The right lower leg of an exoskeleton joins an ankle actuator to the knee's output. One a year.

Datum: ankle axis; x up to the knee, y back, z outward.

- Actuator: z ±33, with cables from y = -16 back, put in from behind. M5 threads in both sides at (x, y) 57, 24; 106, 4; 131, 24. A block at x 214 to 226 has M5 at y 12 and 42.
- Its plugs need access from the front, x 130 to 200.
- The front wall also takes, at z 0, an M4 at x 220 for the cables' clamp inside, and two M3 at x 122 and 208 for a cover over the plugs.
- Knee axis: x 430, y 0, z 45. Its tang, 30 thick (z 30 to 60) and 38 deep (y -6 to -44), reaches down to x 368 and goes in from outside. Four M6 at x 377 and 392, y -11.5 and -38.5; two 8 mm dowels at x 375 and 393, y -25. Under the screws' heads a 3 mm clamp plate lies on the tang alone, x 368 to 400, y -1 to -49.
- Two cables, 5 and 4 mm, enter behind the knee.
- Loads at the knee: 110 N m in bending the knee, 157 N m sideways.

The leg has to change from an open tray round the actuator to a closed neck whose middle lies 37.5 mm further out. Casting does this in one piece, with no weld at the loaded end. It is sand-cast in A356 on one core, sent out for T6, then machined.

Walls are 4 mm. The cheeks end at y = 58, so the actuator drops in from behind. A 5 mm slit in each cheek, up to x = 125, lets the screws close the cheeks on it.

Above the block the section closes and shifts outward over 100 mm to a neck of 50 x 49. The neck is hollow up to x = 360 and solid round the socket. The socket's floor is 17 mm thick, from z = 13 to 30. For M6 threads and dowels 12 mm would be enough, but sideways load makes the floor the weak place, and this load comes with every step, when the leg bears the whole weight. From nought to full load each time, sand-cast A356-T6 lasts only to about 95 MPa (60 either way in fatigue, 234 at break). With 12 mm I estimate up to 136 MPa at a hole's edge: under the 165 yield in T6, but some 40% over what lasts. Bending stress falls with the square of the thickness, so 17 mm brings it down to 136 x (12 / 17)² = 68 MPa, still to be tested.

A window in the neck's back admits the cables, and one in front reaches the plugs.

CAD program (CadQuery, mm):

```python
"""Right shank."""

import math
import cadquery as cq

THIGH_LENGTH = 440
SHANK_LENGTH = 430
HIP_PLANE = 220
ANKLE_PLANE = 175
HOUSING_FLAT = 75
HOUSING_HALF = 33
HOUSING_CHAMFER = 17
HOUSING_SHOULDER = HOUSING_FLAT - HOUSING_CHAMFER
LINK_SCREWS = [(57, 24), (106, 4), (131, 24)]
CRANK_HALF = 15
PIN_D = 8
NECK_FACE, TANG_END, TANG_BACK, TANG_FRONT = -30, -62, 6, 44
TANG_SCREWS = [(x, y) for x in (-38, -53) for y in (11.5, 38.5)]  # M6, set to 10 kN each: they hold the joint's peak torque by friction on the socket's floor
TANG_DOWELS = [(-37, 25), (-55, 25)]
TANG_PLAY = 0.2
TANG_NIP = 0.3
SERVICE_WINDOW = (130, 200, -17, 17)
COVER_SCREWS = (122, 208)
END_SCREWS = (12, 42)
MIDDLE = THIGH_LENGTH / 2
LINK_START = 35
LINK_BACK = -17
CAST_WALL, POCKET_END = 4, 237  # the pocket runs on past the end block by a cutter's radius
NECK_DEPTH = 50
NECK_OUTSIDE = 17
NECK_INSIDE = 32  # gives the socket a floor of 17 mm, against fatigue from the sideways load of each step
NECK_CORNER = 8
SHANK_OFFSET = HIP_PLANE - ANKLE_PLANE
SHANK_BACK, SHANK_BACK_CORNER, SHANK_SLIT = 74, 24, (125, -5.5, 5)  # slit: end, middle, width
CRANKED_BACK, CRANKED_FRONT, CRANKED_SIDE = (255, 345), (252, 332), (252, 352)  # where the neck steps over
SHANK_WINDOW = (322, 356, 31, 49)
LEAD_IN, MILLED_CORNER = 0.4, 5.5


def block(xs, ys, zs):
    centre = tuple(sum(span) / 2 for span in (xs, ys, zs))
    return cq.Workplane("XY", origin=centre).box(*(b - a for a, b in (xs, ys, zs)))


def ramp(x, span, ease=14):
    """Rises from 0 to 1 along the span, with rounded knees."""
    knee = lambda t: 0 if t < -ease else t if t > ease else (t + ease) ** 2 / (4 * ease)
    return (knee(x - span[0]) - knee(x - span[1])) / (span[1] - span[0])


def window(x0, x1, z0, z1, ys):
    return block((x0, x1), ys, (z0, z1)).edges("|Y").fillet(7)


NECK_END = SHANK_LENGTH + NECK_FACE
SHANK_SIDE = HOUSING_HALF + CAST_WALL
SHANK_STATIONS = list(range(POCKET_END, 368, 10))
HOLLOW_END = 360


def shank_row(x, wall=0.0):
    """Front, back, inner and outer side of the right shank at x above the ankle, and its two corner radii."""
    def sizes(at):
        back, side = ramp(at, CRANKED_BACK), ramp(at, CRANKED_SIDE)
        return (LINK_BACK - CAST_WALL + (CAST_WALL - LINK_BACK - NECK_DEPTH) * ramp(at, CRANKED_FRONT), SHANK_BACK * (1 - back),
                -SHANK_SIDE + (SHANK_OFFSET - NECK_INSIDE + SHANK_SIDE) * side, SHANK_SIDE + (SHANK_OFFSET + NECK_OUTSIDE - SHANK_SIDE) * side)
    faces = [v + way * wall * math.hypot(1, (b - a) / 2) for v, a, b, way in zip(sizes(x), sizes(x - 1), sizes(x + 1), (1, -1, 1, -1))]
    return *faces, NECK_CORNER - wall, SHANK_BACK_CORNER + (NECK_CORNER - SHANK_BACK_CORNER) * ramp(x, CRANKED_BACK) - wall


def shank_section(x, wall=0.0):
    front, back, inner, outer, small, large = shank_row(x, wall)
    return (
        cq.Workplane("YZ", origin=(x, 0, 0))
        .moveTo(front + small, inner)
        .lineTo(back - large, inner)
        .tangentArcPoint((back, inner + large), relative=False)
        .lineTo(back, outer - large)
        .tangentArcPoint((back - large, outer), relative=False)
        .lineTo(front + small, outer)
        .tangentArcPoint((front, outer - small), relative=False)
        .lineTo(front, inner + small)
        .tangentArcPoint((front + small, inner), relative=False)
        .close()
    )


def shank_loft(stations, wall=0.0):
    return cq.Workplane(obj=cq.Solid.makeLoft([shank_section(x, wall).val() for x in stations]))


def shank_skin():
    return (
        shank_loft(SHANK_STATIONS)
        .union(shank_section(POCKET_END).extrude(LINK_START - POCKET_END))
        .union(block((LINK_START, POCKET_END - 3), (0, HOUSING_SHOULDER), (-SHANK_SIDE, SHANK_SIDE)))  # the cheeks are flat to their rims
        .union(shank_section(SHANK_STATIONS[-1]).extrude(NECK_END - SHANK_STATIONS[-1]))
    )


def shank_hollow():
    """The cored room in the neck"""
    return shank_loft((POCKET_END - 3, *SHANK_STATIONS[1:-1], HOLLOW_END), CAST_WALL)


SOCKET_RIM = CRANK_HALF - TANG_NIP


def tang_socket():
    """Room for a crank's tang and for its clamp plate, which bears on the tang alone; open toward +z. Drawn from the knee axis: x up, y forward, z outward."""
    tang = block((TANG_END - 0.3, NECK_FACE + 1), (TANG_BACK - TANG_PLAY, TANG_FRONT + TANG_PLAY), (-CRANK_HALF, CRANK_HALF))
    plate = block((TANG_END - 0.5, NECK_FACE + 1), (-5, NECK_DEPTH + 5), (SOCKET_RIM, NECK_OUTSIDE + 5))
    return tang.edges("|Z and <X").fillet(MILLED_CORNER).union(plate)


def make_right_shank():
    """Origin on the ankle axis, midway across the actuator: x up to the knee, y back, z outward."""
    # the slits let the cheeks close on the actuator
    slits = (
        cq.Workplane("XY", origin=(LINK_START, SHANK_SLIT[1], 0))
        .slot2D(2 * (SHANK_SLIT[0] - LINK_START), SHANK_SLIT[2])
        .extrude(50, both=True)
    )
    shank = (
        shank_skin()
        .cut(shank_hollow())
        .cut(window(*SHANK_WINDOW, (-20, 35)))
        .cut(block((0, POCKET_END), (LINK_BACK, LINK_BACK + 100), (-HOUSING_HALF, HOUSING_HALF)))
        .cut(block((0, POCKET_END), (HOUSING_SHOULDER, 100), (-50, 50)))
        .cut(window(*SERVICE_WINDOW, (LINK_BACK - CAST_WALL - 1, LINK_BACK)))
        .cut(slits)
        .cut(tang_socket().mirror("XZ").translate((SHANK_LENGTH, 0, SHANK_OFFSET)))
    )

    cheek = cq.Workplane("XY", origin=(0, 0, SHANK_SIDE))
    front = cq.Workplane("XZ", origin=(0, LINK_BACK - CAST_WALL, 0))
    socket_floor = cq.Workplane("XY", origin=(SHANK_LENGTH, 0, SHANK_OFFSET - CRANK_HALF))
    floor = NECK_INSIDE - CRANK_HALF
    dowel_hole = PIN_D - 0.02
    return (
        shank
        .copyWorkplane(cheek)
        .pushPoints(LINK_SCREWS + [(MIDDLE, y) for y in END_SCREWS])
        .hole(5.5, 2 * SHANK_SIDE)
        .copyWorkplane(front)
        .pushPoints([(MIDDLE, 0)])
        .hole(4, CAST_WALL)
        .pushPoints([(x, 0) for x in COVER_SCREWS])
        .hole(3, CAST_WALL)
        .copyWorkplane(socket_floor)
        .pushPoints([(x, -y) for x, y in TANG_SCREWS])
        .hole(6, floor)
        .pushPoints([(x, -y) for x, y in TANG_DOWELS])
        .cskHole(dowel_hole, dowel_hole + 2 * LEAD_IN, 90, floor)
    )


result = make_right_shank()
```
